Needed 200,000 times a year, this piece shuts the top of a toy quadcopter's battery case for good and forms the upper half of the craft's tail, flush with the body from its seam (y = 31 in the middle, 27.7 at the sides) to y = 36.9 (y from the craft's centre, z from the ground). The tray below is 22.6 mm wide with its rim at z = 11, a locating tongue 0.4 mm high set in 0.5 mm from the outside, and a ridge to be melted. Inside are a cell whose top at z = 14.0 may swell by 0.6, a warm charger board with its top at z = 13.4, solder joints on it up to 1 mm high, and 1.1 mm pegs through it at x ±8, y 28.4; a 6.4 × 4.8 mm socket at y = 26.6 must stand out above, a micro-USB shell of 7.5 × 2.5 mm and a charge lamp at x = 6.3 face aft, and the body's rails pass over the case at z = 15.7.

Height is the tight direction. The ceiling is at z = 14.6, just where the swollen cell ends, and a 0.9 mm wall brings the top to 15.5, which leaves 0.2 mm under the body's rails.

Two hollow posts come down over the tray's pegs and stop 0.05 mm above the charger board. They keep it from lifting when the socket or the USB lead is pulled, and hold the ceiling 1.2 mm clear of the board, over the solder joints. The socket passes through an opening with 0.1 mm round it, and two slots let out the charger's heat.

The lid is moulded in ABS, like material to weld to an ABS tray. A step inside the rim fits over the tongue with 0.05 mm of play, so the parts line up before the ridge melts. The windows for USB and lamp run out to the rim, so the mould needs no side core.

The part in build123d (millimetres):

```python
"""Battery lid. Its rear end is the top of the tail."""

import functools
import math
from build123d import *

WALL, SHELL = 0.9, 0.92  # the small mouldings, and the body's two halves
RIB = 0.9  # at its tip
DRAFT = 0.7  # degrees
LEAN = math.tan(math.radians(DRAFT))
CENTRED_UP = (Align.CENTER, Align.CENTER, Align.MIN)
BELLY_Z = 4.4
CHINE_Z = 6.2
PARTING_Z = 11
EAR_BOTTOM_Z = 5.8
EAR_TOP_Z = 16.9
ABOVE_Z = 26  # clear of the spine
BODY_PLAN = [(0, -32.2), (7.1, -31.5), (12.2, -26.1), (13.15, -21), (13.4, 5), (14.8, 21), (14.8, 25), (14.2, 31), (9, 36.2), (0, 36.9)]
BELLY_PLAN = [(0, -27.5), (6, -27), (10.6, -23.5), (11.7, -20), (11.8, 5), (13, 21), (13, 25), (12.4, 30.2), (8.2, 34.5), (0, 35.1)]
BODY_CORNER = 1.5
PANEL_ROW = (8.1, 24.9, 8.2, 9.1)  # where the rear panel begins
ROOF_ROWS = [(-34, 23.0, 8.0, 9.1), (-20, 24.4, 8.0, 9.1), (-6, 25.0, 8.1, 9.1), PANEL_ROW, (23, 24.2, 8.0, 9.1), (38, 22.7, 7.3, 9.2)]
CROWN, BEAD_H, SHOULDER_DROP, SHOULDER_SLOPE = 0.55, 0.22, 0.8, 0.5
FLANK_ROWS = [(-34, 12.9, 17.0, 10.4, 20.5), (4, 13.2, 18.0, 11.3, 22.9), (23, 14.7, 19.2, 14.1, 20.8), (38, 13.6, 17.9, 13.0, 19.6)]
CANOPY_FOOT = (19, 7, [(0, -30.8), (11.1, -29), (13.7, 4), (20, 8), (20, 40), (0, 41)])  # height, corner radius, outline
CANOPY_HEAD = (25.5, 0.9, [(0, -21), (6.2, -19.6), (10.1, 4), (20, 8), (20, 40), (0, 41)])
TAIL_SEAM = [(0, 31), (8.4, 30.2), (9.2, 30.4), (13.5, 27.9), (15.3, 27.6), (15.3, 40), (0, 41)]
SEAM_GAP = 0.07  # each side
PIVOT_X, PIVOT_Y = 22, 23.5
EAR_R, EAR_BEVEL, EAR_ROOT_X = 5.2, 0.55, 11
EAR_WAIST_ANGLE, EAR_END_ANGLE = 30, 20
CORNERS = {"front right": (-1, -1), "rear left": (1, 1), "front left": (1, -1), "rear right": (-1, 1)}  # as the craft flies
EAR_ROOF, EAR_FLOOR = 1.2, 1
TRIM_PLAN = [(0, -32.6), (7.3, -32), (12.7, -26.5), (15.5, -12.9), (11.2, -8.3), (0, -8)]
TRIM_INNER = [(0, -28.7), (6.4, -28.1), (10.6, -24.2), (11, -8), (11, -4), (0, -3)]
TRIM_GAP = 0.08
BOARD_T = 0.8
BOARD_Z = 17.4
BOARD_TOP_Z = BOARD_Z + BOARD_T
PLUG_SIZE = (6.4, 4, 2.8)
POLE_Z = BOARD_TOP_Z + PLUG_SIZE[2] / 2
CELL_SIZE = (20, 35, 7.5)
CELL_FRONT_Y = -16
CELL_SWELL = 0.6
RAIL_H = 0.25
PACK_HALF, PACK_FRONT_Y = CELL_SIZE[0] / 2 + 0.4 + WALL, CELL_FRONT_Y - 0.5 - WALL
PACK_NOSE = 1.5  # the chamfer on its front corners
PACK_SLEEVE = [(0, PACK_FRONT_Y - 0.1), (PACK_HALF - PACK_NOSE, PACK_FRONT_Y), (PACK_HALF, PACK_FRONT_Y + PACK_NOSE), (PACK_HALF, 32.9), (PACK_HALF - 2.5, 34.3), (0, 34.4)]  # it ends inside the tail
WELD_STEP, WELD_TONGUE, WELD_PLAY = 0.5, 0.4, 0.05  # the tray's tongue, which locates the lid: in from the outside, high, play
PACK_Z = BELLY_Z + SHELL + RAIL_H + 0.05
CELL_Z = PACK_Z + WALL
PACK_TOP_Z = CELL_Z + CELL_SIZE[2] + CELL_SWELL + WALL
LID_VENTS = [(x, 27.4) for x in (-4.9, 4.9)]
PACK_VENT_SIZE = (1, 4.4)
SOLDER_ROOM = 1.2  # between the pack board and the lid
PACK_BOARD_TOP_Z = PACK_TOP_Z - WALL - SOLDER_ROOM
PACK_PEG_AT = (8, 28.4)
PACK_PEG_D = 1.2
CHARGE_LAMP_AT, CHARGE_LAMP_WINDOW = (6.3, 33.1), 1.2
SOCKET_Y, SOCKET_SIZE = 26.6, (6.4, 4.8, POLE_Z + 1.4 - PACK_BOARD_TOP_Z)
USB_Z, USB_WINDOW = PACK_BOARD_TOP_Z - BOARD_T - 1.3, (8.6, 3.4)  # micro-USB B receptacle, shell 7.5 x 2.5


def polar(radius, degrees):
    return radius * math.cos(math.radians(degrees)), radius * math.sin(math.radians(degrees))


def both_sides(points):
    return [(side * x, y) for x, y in points for side in (1, -1)]


def moved_in(half, by):
    """A half outline with every side moved inward."""
    ring = [Vector(-half[1][0], half[1][1]), *map(Vector, half), Vector(-half[-2][0], half[-2][1])]
    normals = [(b - a).normalized().rotate(Axis.Z, 90) for a, b in zip(ring, ring[1:])]
    return [tuple(p + (m + n) * (by / (1 + m.dot(n))))[:2] for p, m, n in zip(ring[1:], normals, normals[1:])]


def plan(half, z, inset=0.0, corner=0.0, corners=None):
    """A symmetric outline at height z: an arc across each end, straight sides, and all corners or only so many of the foremost rounded."""
    front, *right, rear = moved_in(half, inset)
    left = [(-x, y) for x, y in right]
    with BuildSketch(Plane.XY.offset(z)) as outline:
        with BuildLine():
            ThreePointArc(left[0], front, right[0])
            Polyline(right)
            ThreePointArc(right[-1], rear, left[-1])
            Polyline(left[::-1])
        make_face()
        if corner:
            fillet(outline.vertices().sort_by(Axis.Y)[:corners], corner)
    return outline.sketch.face()


def drafted(half, z0, z1, inset=0.0, corner=0.0, lean=LEAN):
    """A prism on an outline that narrows from z0 to z1."""
    with BuildPart() as prism:
        loft([plan(half, z0, inset, corner), plan(half, z1, inset + lean * abs(z1 - z0), corner)], ruled=True)
    return prism.part


def across(y):
    return Plane((0, y, 0), x_dir=(1, 0, 0), z_dir=(0, -1, 0))


def roof_section(y, top, spine, ledge, inset):
    """Crowned spine, a low bead along each of its edges, and the sloping shoulders. Inside, the beads are left out."""
    top, ledge = top - 1.06 * inset, ledge - 0.2 * inset
    bead = [(spine, top - CROWN), (spine + BEAD_H, top - CROWN + BEAD_H), (ledge - 0.3, top - CROWN + BEAD_H - 0.1)]
    right = ([] if inset else bead) + [(ledge, top - SHOULDER_DROP), (18, top - SHOULDER_DROP - SHOULDER_SLOPE * (18 - ledge)), (18, 0)]
    left = [(-x, z) for x, z in right]
    with BuildSketch(across(y)) as section:
        with BuildLine():
            ThreePointArc(left[0], (0, top), right[0])
            Polyline(right + left[::-1])
        make_face()
    return section.sketch.face()


def flank_section(y, x0, z0, x1, z1, inset):
    slope = (x0 - x1) / (z1 - z0)
    right = [(x0 + slope * (z0 - z) - inset * math.hypot(1, slope), z) for z in (0, ABOVE_Z + 1)]
    with BuildSketch(across(y)) as section:
        with BuildLine():
            Polyline(right + [(-x, z) for x, z in right[::-1]], close=True)
        make_face()
    return section.sketch.face()


@functools.cache
def under_roof(inset):
    with BuildPart() as roof:
        loft([roof_section(*row, inset) for row in ROOF_ROWS])
    return roof.part


def round_canopy(inset):
    """What lies outside the steep face that runs round the front of the spine."""
    with BuildPart() as outside:
        with Locations((0, 0, CANOPY_FOOT[0] - 0.75 * inset)):
            Box(36, 78, CANOPY_HEAD[0] - CANOPY_FOOT[0], align=CENTRED_UP)
        loft([plan(half, z - 0.75 * inset, 0.72 * inset, corner, 2) for z, corner, half in (CANOPY_FOOT, CANOPY_HEAD)], ruled=True, mode=Mode.SUBTRACT)
    return outside.part


def trim_rebate(inset):
    """The room that the nose trim takes, above the level of the ears."""
    (x0, y0), (x1, y1) = TRIM_PLAN[-3:-1]
    wide = [(0, -37), (18, -36), (18, y0 + (18 - x0) * (y1 - y0) / (x1 - x0)), *TRIM_PLAN[-2:]]
    with BuildPart() as rebate:
        add(drafted(wide, EAR_TOP_Z - inset, ABOVE_Z, -TRIM_GAP - inset, lean=-LEAN))
        add(drafted(TRIM_INNER, EAR_TOP_Z - inset, ABOVE_Z, TRIM_GAP + inset), mode=Mode.SUBTRACT)
    return rebate.part


def ear_plan(sx, sy, z, inset):
    radius = EAR_R - inset
    rim = [Vector(PIVOT_X, PIVOT_Y) + Vector(polar(radius, a)) for a in (EAR_WAIST_ANGLE - 90, 20, EAR_END_ANGLE + 90)]
    roots = [Vector(EAR_ROOT_X, p.Y - (p.X - EAR_ROOT_X) * math.tan(math.radians(a))) for p, a in ((rim[0], EAR_WAIST_ANGLE), (rim[2], EAR_END_ANGLE))]
    a, b, c, d, e = [(sx * p.X, sy * p.Y) for p in (*rim, *roots[::-1])]
    with BuildSketch(Plane.XY.offset(z)) as outline:
        with BuildLine():
            ThreePointArc(a, b, c)
            Polyline(c, d, e, a)
        make_face()
    return outline.sketch.face()


def ear(sx, sy, end_z, inset):
    """One ear from the parting up or down to end_z, with its bevelled edge."""
    way = math.copysign(1, end_z - PARTING_Z)
    side, deck, bevel = inset + LEAN * abs(end_z - PARTING_Z), inset * (EAR_ROOF if way > 0 else EAR_FLOOR) / SHELL, EAR_BEVEL - 0.2 * inset
    levels = [(PARTING_Z - way * inset, inset), (end_z - way * (deck + bevel), side), (end_z - way * deck, side + bevel)]
    with BuildPart() as lug:
        loft([ear_plan(sx, sy, z, by) for z, by in levels], ruled=True)
    return lug.part


@functools.cache
def upper_skin(inset):
    """The body above the parting; with an inset, the room inside it."""
    with BuildPart() as skin:
        add(drafted(BODY_PLAN, PARTING_Z - inset, ABOVE_Z, inset, BODY_CORNER))
        add(under_roof(inset), mode=Mode.INTERSECT)
        loft([flank_section(*row, inset) for row in FLANK_ROWS], ruled=True, mode=Mode.INTERSECT)
        add(round_canopy(inset), mode=Mode.SUBTRACT)
        add(trim_rebate(inset), mode=Mode.SUBTRACT)
        add([ear(sx, sy, EAR_TOP_Z, inset) for sx, sy in CORNERS.values()])
    return skin.part


@functools.cache
def lower_skin(inset):
    """The body below the parting"""
    levels = [(BODY_PLAN, PARTING_Z + inset, inset), (BODY_PLAN, CHINE_Z + 0.8 * inset, inset + 0.12), (BELLY_PLAN, BELLY_Z + inset, 0.45 * inset)]
    with BuildPart() as skin:
        loft([plan(*level, BODY_CORNER) for level in levels], ruled=True)
        add([ear(sx, sy, EAR_BOTTOM_Z, inset) for sx, sy in CORNERS.values()])
    return skin.part


def behind_seam(way, inset):
    """All behind the tail's seam, above (way 1) or below (way -1) the parting."""
    return drafted(TAIL_SEAM, PARTING_Z - way, PARTING_Z + way * (ABOVE_Z - PARTING_Z), inset)


@functools.cache
def pack_skin(way, inset):
    """Half of the battery case: the sleeve that goes into the body, and the body's tail."""
    end_z = PACK_TOP_Z if way > 0 else PACK_Z
    levels = [(PARTING_Z - way * inset, inset), (end_z - way * (0.6 + 0.6 * inset), inset + 0.06), (end_z - way * inset, 0.66 + 0.6 * inset)]
    with BuildPart() as skin:
        add((upper_skin if way > 0 else lower_skin)(inset * SHELL / WALL))
        add(behind_seam(way, SEAM_GAP + inset * SHELL / WALL), mode=Mode.INTERSECT)
        loft([plan(PACK_SLEEVE, z, by) for z, by in levels], ruled=True)
    return skin.part


def pack_rim(high, inset, lean=LEAN):
    """A low prism on the battery case's outline at the parting."""
    with BuildPart() as rim:
        add(drafted(BODY_PLAN, PARTING_Z, PARTING_Z + high, inset, BODY_CORNER, lean))
        add(drafted(TAIL_SEAM, PARTING_Z, PARTING_Z + high, SEAM_GAP + inset, lean=lean), mode=Mode.INTERSECT)
        add(drafted(PACK_SLEEVE, PARTING_Z, PARTING_Z + high, inset, lean=lean))
    return rim.part


def block(x, y, z0, z1, wide, long):
    """A rib or a window of that size at its tip z1, which grows toward its root z0."""
    with BuildPart() as rib:
        for z, more in ((z0, 2 * LEAN * abs(z1 - z0)), (z1, 0)):
            with BuildSketch(Plane((x, y, z))):
                Rectangle(wide + more, long + more)
        loft(ruled=True)
    return rib.part


def pin(x, y, z0, z1, radius):
    """A boss or a core pin with that radius at its tip z1, which grows toward its root z0."""
    with BuildPart() as boss:
        with Locations(Plane((x, y, z0), z_dir=(0, 0, z1 - z0))):
            Cone(radius + LEAN * abs(z1 - z0), radius, abs(z1 - z0), align=CENTRED_UP)
    return boss.part


def tail_windows(way):
    """For the USB socket and, above the parting, the charge lamp."""
    y, (wide, high) = BODY_PLAN[-1][1] - 0.9, USB_WINDOW
    windows = [block(0, y, PARTING_Z - way, USB_Z + way * high / 2, wide, 3)]
    if way > 0:
        windows.append(block(CHARGE_LAMP_AT[0], y, PARTING_Z - way, USB_Z + high / 2, CHARGE_LAMP_WINDOW, 3))
    return windows


def weld_rebate():
    return pack_rim(WELD_TONGUE + 2 * WELD_PLAY, WELD_STEP - WELD_PLAY)


with BuildPart() as lid:
    add(pack_skin(1, 0))
    add(pack_skin(1, WALL), mode=Mode.SUBTRACT)
    add(weld_rebate(), mode=Mode.SUBTRACT)
    add(tail_windows(1), mode=Mode.SUBTRACT)
    for x, y in both_sides([PACK_PEG_AT]):  # these hold the pack board down, clear of its solder joints
        add(pin(x, y, PACK_TOP_Z - WALL / 2, PACK_BOARD_TOP_Z + WELD_PLAY, PACK_PEG_D / 2 + RIB))
        add(pin(x, y, PACK_BOARD_TOP_Z, PACK_TOP_Z - WALL + 0.15, PACK_PEG_D / 2 + 0.03), mode=Mode.SUBTRACT)
    with BuildSketch(Plane.XY.offset(PACK_TOP_Z)):
        with Locations((0, SOCKET_Y)):
            Rectangle(SOCKET_SIZE[0] + 0.2, SOCKET_SIZE[1] + 0.2)
        with Locations(LID_VENTS):
            SlotOverall(PACK_VENT_SIZE[1], PACK_VENT_SIZE[0], rotation=90)
    extrude(amount=-WALL - 0.1, mode=Mode.SUBTRACT)

result = lid.part
```
